Please design the lower housing of a bench balance, 3,000 a year. Coordinates run from the bench under the pan's centre: x right, y rearward, z up, in mm.

- Cover: meets it at z 36, outline 224 x 374 (y -217 to 157). M4 threads at (±60, -202, 42) and (±74, 138.5, 60), in bosses that end there, 10.8 across.
- Steel chassis: underside z 13.65, M4 at (±15, -172) and (±54, 88).
- Main board: underside z 18, screws at (±50.5, 102) and (±50.5, 142).
- Sockets: rear opening 104 wide from z 15 up; their plate is 0.91 thick, its front face at y 147.
- Feet: rubber pad, 16 across, at (0, -175, 5); M8 levelling wheels, 44 across, at (±86, 91), hub tops at z 15, or z 19 when wound fully in.
- Hook access: 14 across at (-9, 0).

The balance weighs 5.7 kg and is lifted by hand. Someone may lean on a pan corner, (±82, ±82), with 200 N. It is wiped with water or 70% ethanol.

Pillars, recesses and a curved outline in one piece call for injection moulding; I use ABS with 3 mm walls. The socket opening runs up to the seam, and every other hole opens up or down, so the mould needs no side core.

The chassis pillars stand at the given points close beside the feet, so the load crosses little plastic. One foot may see 200 + 5.7 x 9.81 = 256 N at most. Each M8 stud therefore runs in a brass insert 10 mm long that bears upward on a shoulder, and crossed ribs stiffen the roof over each wheel.

A load on a front pan corner lies 50 mm outside the line between the feet. Two stubs at (±85, -177), 2 mm off the bench, catch the roll.

Hand recesses at both sides give fingers 16 mm above the bench. They run from y -46 to 15, because the balance's mass centres near y -15 and so hangs level between the hands. Recesses 116 mm further forward would raise the nose and leave the wrists 5.7 x 9.81 x 0.116 = 6.5 N m to hold the tail up. The floor ribs at y -40 and 14 stop at x ±80 to clear the recesses, and the next tongues stand behind them at y 25. The cover's screws enter from below through tall pillars, whose 2 mm deep sockets centre the cover's bosses.

CAD program (build123d, mm):

```python
"""Base."""

from functools import cache
from math import radians, tan
from build123d import *

WALL, DRAFT, EDGE_R = 3, 1, 3.5
BOTTOM_Z = 5
SEAM_Z = 36
FLOOR_Z = BOTTOM_Z + WALL
ROOT_R, RIB_ROOT_R = WALL / 2, WALL / 4  # inside corners; smaller at the front pillars, whose roots would grow thick and sink
NOSE, BULGE, WAIST, TAIL = (104, -217), (112.5, -95), (108, -30), (108, 152)  # half width and y at the seam
REAR_Y = 157
CORNER_R = 18
CHIN_R = 29
HAND_RECESS = (86, -46, 15, 16)  # inner x, from y, to y, ceiling; beside the balance's centre of mass, so that it lifts level
WHEEL_RECESS = (62, 59, 129, 19)
CASE_SCREWS = [(s * x, y, z) for x, y, z in ((60, -202, 42), (74, 138.5, 60)) for s in (-1, 1)]
BOSS_D = 11
SPIGOT_H = 2
TIP_STUBS, TIP_GAP = [(s * 85, -177) for s in (-1, 1)], 2  # meet the bench only if a front corner is leant on
PORT_W, PORT_Z, PORT_Y = 104, 15, 147  # window in the rear wall and inner face of its plate
BUNG_AT, BUNG_D = (-9, 0), 14  # weigh-below opening
FEET = [(-86, 91), (86, 91)]
STUD_D = 8
FOOT_INSERT_D, FOOT_INSERT_L = 9.6, 10  # hole for an M8 heat-set insert
CELL_Z = 20
CHASSIS_T = 6.35
CHASSIS_Z = CELL_Z - CHASSIS_T
CHASSIS_SCREWS, CHASSIS_SEAT = [(s * x, y) for x, y in ((15, -172), (54, 88)) for s in (-1, 1)], 4  # close beside the three feet
MAIN_BOARD, MAIN_Z, PORT_T = (110, 49), 18, 0.91
MAIN_Y = PORT_Y - 0.5 - MAIN_BOARD[1] / 2
MAIN_SCREWS = [(s * 50.5, MAIN_Y + t * 20) for t in (-1, 1) for s in (-1, 1)]


def outline(corners):
    """A face from corners (x, y) or (x, y, radius)."""
    with BuildSketch(mode=Mode.PRIVATE) as sketch:
        with BuildLine():
            Polyline([c[:2] for c in corners], close=True)
        make_face()
        for c in corners:
            if len(c) > 2 and c[2]:
                fillet(sketch.vertices().sort_by_distance((c[0], c[1], 0))[0], c[2])
    face = sketch.face()
    return face if face.normal_at().Z > 0 else -face


def both_sides(half):
    """The corners of a right half, followed by their mirror images."""
    return half + [(-c[0], *c[1:]) for c in reversed(half) if c[0]]


def peg(d, z0, z1, draft=DRAFT):
    """A drafted round boss or core pin: d across at z0, narrowing toward z1."""
    way = Plane((0, 0, z0), z_dir=(0, 0, 1 if z1 > z0 else -1))
    return Solid.make_cone(d / 2, d / 2 - abs(z1 - z0) * tan(radians(draft)), abs(z1 - z0), way)


def block(face, z0, z1, draft=DRAFT):
    """A drafted prism: the face lies at z0 and narrows toward z1."""
    prism = Solid.extrude(Pos(Z=z0) * face, (0, 0, z1 - z0))
    sides = prism.faces().filter_by(lambda f: abs(f.normal_at().Z) < 0.5)
    return prism.draft(sides, Plane((0, 0, z0), z_dir=(0, 0, z1 - z0)), draft)


def rounded(width, depth, radius, at=(0, 0)):
    with BuildSketch(mode=Mode.PRIVATE) as sketch:
        with Locations(at):
            RectangleRounded(width, depth, radius)
    return sketch.face()


def creases(part, z0, z1):
    """The sharp edges between two heights."""
    normals = {}
    for face in part.faces():
        for edge in face.edges().filter_by_position(Axis.Z, z0 - 0.01, z1 + 0.01):
            normals.setdefault(edge, []).append(face.normal_at(edge @ 0.5))
    return [edge for edge, sides in normals.items() if sides[0].get_angle(sides[-1]) > 35]


def plan(inset=0, side=None):
    """Outline at the seam; with side, a straighter one at that half width, for the cover's top and not used here."""
    shrink = WAIST[0] - side if side else inset
    back = 1.5 * shrink if side else inset
    nose_x, bulge_x = (side - 4, side + 1) if side else (NOSE[0] - inset, BULGE[0] - inset)
    return outline(both_sides([(nose_x, NOSE[1] + inset), (bulge_x, BULGE[1], 260), (WAIST[0] - shrink, WAIST[1], 500),
                               (TAIL[0] - shrink, TAIL[1] - back, CORNER_R - shrink * (0.2 if side else 1)), (0, REAR_Y + 1.5 - back, 1200)]))


def shell(outside, room, fittings, inner_cuts, outer_cuts):
    """A moulded half of the housing."""
    with BuildPart(mode=Mode.PRIVATE) as half:
        add(outside)
        add(room, mode=Mode.SUBTRACT)
        add(fittings)
        add(inner_cuts + outer_cuts, mode=Mode.SUBTRACT)
    return half.part


def recesses(grow=0):
    """Hand and wheel recesses under the sides of the base."""
    solids = []
    for inner, y0, y1, ceiling in (HAND_RECESS, WHEEL_RECESS):
        face = rounded(80 + 2 * grow, y1 - y0 + 2 * grow + 2, 14 + grow, (inner + 40, (y0 + y1) / 2))
        solid = block(face, BOTTOM_Z - 1, ceiling + grow, 6)
        solid = solid.fillet(5 + grow, solid.edges().group_by(Axis.Z)[-1])
        solids += [solid, solid.mirror(Plane.YZ)]
    return solids


@cache
def base_body(inset):
    """The base as a solid: its outside for inset 0, the room in it for inset WALL."""
    front, bottom = NOSE[1] + inset, BOTTOM_Z + inset
    with BuildPart(mode=Mode.PRIVATE) as body:
        add(block(plan(inset), SEAM_Z, bottom, 4))
        with BuildSketch(Plane.YZ):
            add(outline([(front, SEAM_Z), (front + 5, bottom, CHIN_R - inset), (REAR_Y + 5, bottom), (REAR_Y + 5, SEAM_Z)]))
        extrude(amount=BULGE[0] + 5, both=True, mode=Mode.INTERSECT)
        if not inset:
            fillet(creases(body.part, bottom, SEAM_Z - 0.1), EDGE_R)
        add(recesses(inset), mode=Mode.SUBTRACT)
        if inset:  # inside, the recesses' corners are rounded too
            fillet(creases(body.part, bottom, SEAM_Z - 0.1), ROOT_R)
    return body.part


def base_features():
    """Outside, room, ribs and bosses, the holes that open upward and those that open downward."""
    bosses, ceiling, pillars = base_ribs(), WHEEL_RECESS[3], []
    above = [block(rounded(PORT_W + 0.8, 20, 1, (0, PORT_Y + 11)), SEAM_Z + 4, PORT_Z) & base_body(0)]  # the core shuts off on the wall's sloping outside
    below = [Pos(BUNG_AT) * peg(BUNG_D + 0.1, BOTTOM_Z - 1, FLOOR_Z + 1)]
    for x, y, z in CASE_SCREWS:  # pillars for the case screws, which go in from below; the cover's bosses centre in their tops
        pillars.append(Pos(x, y) * peg(16, BOTTOM_Z, z + SPIGOT_H, 0.6))
        bosses.append(pillars[-1].split(Plane.XY.offset(SEAM_Z)))
        above.append(Pos(x, y) * peg(BOSS_D + 1.3, z + SPIGOT_H, z, 15))
        below += [Pos(x, y) * peg(11, BOTTOM_Z - 1, z - WALL), Pos(x, y) * peg(4.7, z - WALL - 1, z)]
    with BuildPart(mode=Mode.PRIVATE) as room:
        add(base_body(WALL))
        add(pillars, mode=Mode.SUBTRACT)
        fillet([e for e in creases(room.part, FLOOR_Z, SEAM_Z - 1) if e.center().Y < 0], RIB_ROOT_R)  # the front pillars stand free; the wheel recesses brace the rear ones
    for at in map(Pos, CHASSIS_SCREWS):
        bosses.append(at * peg(15.5, FLOOR_Z - 1, CHASSIS_Z))
        below += [at * peg(9.5, BOTTOM_Z - 1, CHASSIS_Z - CHASSIS_SEAT), at * peg(4.9, CHASSIS_Z - CHASSIS_SEAT - 1, CHASSIS_Z + 1)]
    above += [Pos(at) * peg(6, FLOOR_Z + 1, TIP_GAP + WALL, 5) for at in TIP_STUBS]
    for at in map(Pos, MAIN_SCREWS):
        bosses.append(at * peg(6.6, FLOOR_Z - 1, MAIN_Z))
        above.append(at * peg(2.4, MAIN_Z, FLOOR_Z + 1, 0.5))
    for at in map(Pos, FEET):  # the foot's insert bears on a shoulder
        shoulder = ceiling + FOOT_INSERT_L
        bosses.append(at * peg(FOOT_INSERT_D + 7, ceiling + 1, shoulder + WALL))
        below += [at * peg(FOOT_INSERT_D + 0.1, ceiling - 1, shoulder, 0.5), at * peg(STUD_D + 0.4, shoulder - 1, shoulder + WALL + 1, 0.5)]
    return base_body(0) + [Pos(at) * peg(12, BOTTOM_Z + 1, TIP_GAP, 5) for at in TIP_STUBS], room.part, bosses, above, below


def base_ribs():
    """Ribs on the floor and over the wheels, tongues that line the cover up, and the posts that hold the port plate."""
    ribs = [block(rounded(2 * x, 1.8, 0.5, (0, y)), FLOOR_Z - 1, FLOOR_Z + 4) for x, y in ((80, -150), (96, -74), (80, -40), (80, 14), (52, 62))]
    ribs += [block(rounded(1.8, 210, 0.5, (x, -44)), FLOOR_Z - 1, FLOOR_Z + 3.8) for x in (-26, 26)]
    for s, (foot_x, foot_y) in zip((-1, 1), FEET):
        ribs += [block(rounded(*size, 0.5, at), WHEEL_RECESS[3] + 0.5, SEAM_Z - 5, 0.5)
                 for size, at in (((42, 2.2), (foot_x - s * 1.5, foot_y)), ((2.2, 68), (foot_x, foot_y + 3)))]
        for x, y in ((WAIST[0], 25), (WAIST[0], 45), (BULGE[0] - 1.5, -85), (NOSE[0] + 3, -172)):
            ribs += [block(rounded(6, 2, 0.5, (s * (x - WALL - 3.3), y)), FLOOR_Z - 0.5, SEAM_Z + 5, 0.5),
                     block(rounded(3, 1.6, 0.5, (s * (x - WALL - 0.9), y)), FLOOR_Z + 1, SEAM_Z - 0.5, 0.5)]
        ribs += [block(rounded(3, 4, 0.5, (s * (PORT_W / 2 + 7), PORT_Y - 2)), FLOOR_Z - 1, SEAM_Z - 6, 0.5),
                 block(rounded(3, 4, 0.5, (s * (PORT_W / 2 + 2.2), PORT_Y + PORT_T + 2)), FLOOR_Z - 0.5, SEAM_Z - 1, 0.5)]
    return ribs


result = shell(*base_features())
```
